Subject: the magnet body of a spring-applied motor brake, 12,000 a year. Datum: its pole face, on the shaft's axis; angles run anticlockwise seen from the rear, with 90° at the top.

It pulls a 5.8 mm thick steel ring, 41 to 108 mm in diameter, across 0.2 mm, against six springs of 127 N. Six notches in the ring's rim, 8.15 mm wide with their round ends centred at radius 49.5 mm, at 45° and every 60° on, clear the heads of the body's fixing screws, which stand on the pole face, and the friction plate's 8 mm spacers. The springs are 8 mm across and 18.2 mm long when fitted, 48 mm from the axis at 15° and every 60° on.

The coil's bobbin spans radii 29.7 to 42.3 mm, is 24 mm high and must lie 1 mm under the pole face. Its lead tongue, 9.4 mm wide, points up to radius 53 mm.

Behind, the body sits in a 108 mm bore with three M4 threads at radius 49.5 mm, at 105°, 225° and 345°. Three M4 screws from the front, same radius, at 45°, 165° and 285°, hold the friction plate and bring 28.8 N m. A 40 mm bearing must pass through at assembly.

The body must carry flux and is round, so I turn it from thick S235 tube, which saves drilling out the middle, and zinc plate it.

The bore is 41 mm and lets the bearing by. The coil pocket runs from 29.5 to 42.5 mm radius and is 25 mm deep, which sets the bobbin 1 mm under the face. With 32 mm of total thickness, 7 mm of floor is left. Its section at the inner pole is 2π × 29.5 × 7 = 1,300 mm², close to the pole's own 1,410 mm², so the floor hardly chokes the flux.

Six spring holes, 8.5 mm across and 18 mm deep, give the springs their 18.2 mm across the gap. A 10 mm slot through the outer pole takes the lead tongue.

The rear half is 107.88 mm across and centres in the housing; the front half is slightly smaller. Three 4.5 mm holes take the fixing screws. Three M4 threads, 11.5 mm deep, take the plate's; each sees about 194 N from the torque.

The model, in OpenSCAD:

```openscad
// Brake core.

$fn = 192;

LEAD = 0.5;  // lead-in chamfer
EASY_PLAY = 0.12;
SCREW = 4;  // M4
CLEAR = 4.5;
PITCH = 0.7;
BRAKE_R = 54;
BRAKE_BORE_R = 20.5;
BRAKE_THICK = 32;
POCKET_IN = 29.5;
POCKET_OUT = 42.5;
POCKET_DEEP = 25;
BRAKE_SCREW_R = 49.5;
FIXING_ANGLE = 105;
SPACER_ANGLE = 45;
SPRINGS = 6;
SPRING_R = 48;
SPRING_ANGLE = 15;
SPRING_HOLE = 8.5;
SPRING_DEEP = 18;
SPACER_THREAD = 11.5;
LEAD_SLOT = 10;
DRILL_PAST = 2;  // pitches of drilled hole under each blind thread

RIM_R = BRAKE_R - 0.25;
REGISTER_R = BRAKE_R - EASY_PLAY / 2;
LEAD_SLOT_R = (POCKET_IN + POCKET_OUT) / 2;

eps = 0.01;

module circle_of(r, count, first = 0) {
    for (k = [0 : count - 1])
        rotate(first + 360 * k / count)
            translate([r, 0, 0])
                children();
}

// The room of a blind thread under z = 0, with its core hole and drill point.
module tapped_hole(d, depth) {
    core = (d - PITCH) / 2;
    drilled = depth + DRILL_PAST * PITCH;
    rotate_extrude()
        polygon([
            [0, eps],
            [d / 2, eps],
            [d / 2, -depth],
            [core, -depth],
            [core, -drilled],
            [0, -drilled - core * tan(31)]
        ]);
}

module body() {
    rotate_extrude()
        polygon([
            // bore
            [BRAKE_BORE_R, LEAD],
            [BRAKE_BORE_R + LEAD, 0],
            // rim
            [RIM_R - LEAD, 0],
            [RIM_R, LEAD],
            [RIM_R, BRAKE_THICK / 2],
            // register
            [REGISTER_R, BRAKE_THICK / 2],
            [REGISTER_R, BRAKE_THICK - LEAD],
            [REGISTER_R - LEAD, BRAKE_THICK],
            [BRAKE_BORE_R, BRAKE_THICK]
        ]);
}

difference() {
    body();

    // spring pocket
    translate([0, 0, -eps])
        linear_extrude(POCKET_DEEP + eps)
            difference() {
                circle(POCKET_OUT);
                circle(POCKET_IN);
            }

    // spring seats
    circle_of(SPRING_R, SPRINGS, SPRING_ANGLE)
        translate([0, 0, -eps])
            cylinder(h = SPRING_DEEP + eps, d = SPRING_HOLE);

    // fixings
    circle_of(BRAKE_SCREW_R, 3, FIXING_ANGLE)
        translate([0, 0, -eps])
            cylinder(h = BRAKE_THICK + 2 * eps, d = CLEAR);

    // spacers
    circle_of(BRAKE_SCREW_R, 3, SPACER_ANGLE)
        rotate([180, 0, 0])
            tapped_hole(SCREW, SPACER_THREAD);

    // lead slot
    translate([-LEAD_SLOT / 2, LEAD_SLOT_R, -eps])
        cube([LEAD_SLOT, BRAKE_R + 1 - LEAD_SLOT_R, POCKET_DEEP + eps]);
}
```
